When a child pokes the clip in a toy robot's hand with 10 N, something must keep it from sliding back into the hollow arm. The arm is 24 mm wide and 31 mm high inside, and from its axis and the shoulder's mouth the clip's soft boot tapers from 7.4 mm thick at 22 mm in front to 4.8 mm at 17 mm in front, while the robot's back gives a firm face 39 mm behind. A 1.5 mm lead, already fixed to the clip, comes in from the side 28 mm behind the mouth and 7 mm below the axis. The part is put in from behind, after the clip, without tools; two per robot make 20,000 a year.

The poke has to travel from a tapered boot to a face almost 60 mm further back. A wall with two legs does it, from one die-cut blank of 1 mm card.

The wall stands 19.7 mm in front of the mouth. There the boot is about 6.2 mm thick, and the hole is 6 mm, so the tail enters and the thicker part is stopped. A 3 mm slot from the hole to the upper edge lets the wall slip onto the lead from below, since the clip is already on it.

The legs fold back and end on the robot's back, each with 5 N of the poke. They are 24 mm high at the wall and taper to 8 mm. At the lead's entry they reach 5.6 mm below the axis, so the lead passes under them.

The part is 0.3 mm smaller than the arm on every side. It slides in freely, and the arm keeps it in line. Whether the legs buckle under a hard poke is to be tested.

The model, in FreeCAD:

```python
"""Hand stop. A slotted wall in the arm that takes the boot's tail, with two legs that stand on the back."""

import math

import FreeCAD as App
import Part
from FreeCAD import Vector

T = 1
CREASE_R = T  # inside a fold
FOLD = CREASE_R + T  # outside a fold
PLAY = 0.3  # between two sheets that slide past each other
RELIEF = 3  # width of the lead's slot
BODY_D = 40
BACK_Y = BODY_D - T
ARM_W = 26
ARM_H = 33
STOP_Y, STOP_HOLE, STOP_LEG = -19.7, 6, (24, 8)  # the stop behind the boot's belly: its front, its hole, and its legs' height at root and end
X = Vector(1, 0, 0)
Y = Vector(0, 1, 0)


def outline(*corners):
    """A straight-edged shape."""
    return Part.Face(Part.makePolygon([*corners, corners[0]]))


def crease(corner, length, one, other):
    """A square fold. corner: the middle of its outer edge, as if it were sharp; one, other: the ways in which the two panels leave it."""
    axis = one.cross(other)
    center = corner + (one + other) * FOLD - axis * (length / 2)
    middle = (one + other) * math.sqrt(0.5)
    fold = Part.Wire([
        Part.Arc(center - one * FOLD, center - middle * FOLD, center - other * FOLD).toShape(),
        Part.makeLine(center - other * FOLD, center - other * CREASE_R),
        Part.Arc(center - other * CREASE_R, center - middle * CREASE_R, center - one * CREASE_R).toShape(),
        Part.makeLine(center - one * CREASE_R, center - one * FOLD),
    ])
    return Part.Face(fold).extrude(axis * length)


w, h = ARM_W / 2 - T - PLAY, ARM_H / 2 - T - PLAY
root, end = (high / 2 for high in STOP_LEG)

side = w - FOLD
slot = RELIEF / 2
slot_z = math.sqrt((STOP_HOLE / 2) ** 2 - slot ** 2)  # where the slot meets the hole
sheet = Part.makePolygon([
    Vector(slot, STOP_Y, slot_z),
    Vector(slot, STOP_Y, h),  # the lead's way in
    Vector(side, STOP_Y, h),
    Vector(side, STOP_Y, -h),
    Vector(-side, STOP_Y, -h),
    Vector(-side, STOP_Y, h),
    Vector(-slot, STOP_Y, h),
    Vector(-slot, STOP_Y, slot_z),
])
hole = Part.Arc(
    Vector(-slot, STOP_Y, slot_z),
    Vector(0, STOP_Y, -STOP_HOLE / 2),
    Vector(slot, STOP_Y, slot_z),
).toShape()
stop = Part.Face(Part.Wire(sheet.Edges + [hole])).extrude(Y * T)

parts = []
for way in (-1, 1):
    parts.append(crease(Vector(way * w, STOP_Y, 0), 2 * root, X * -way, Y))
    leg = outline(
        Vector(way * w, STOP_Y + FOLD, -root),
        Vector(way * w, BACK_Y, -end),
        Vector(way * w, BACK_Y, end),
        Vector(way * w, STOP_Y + FOLD, root),
    )
    parts.append(leg.extrude(X * (-way * T)))

result = stop.multiFuse(parts).removeSplitter()
Part.show(result)
```
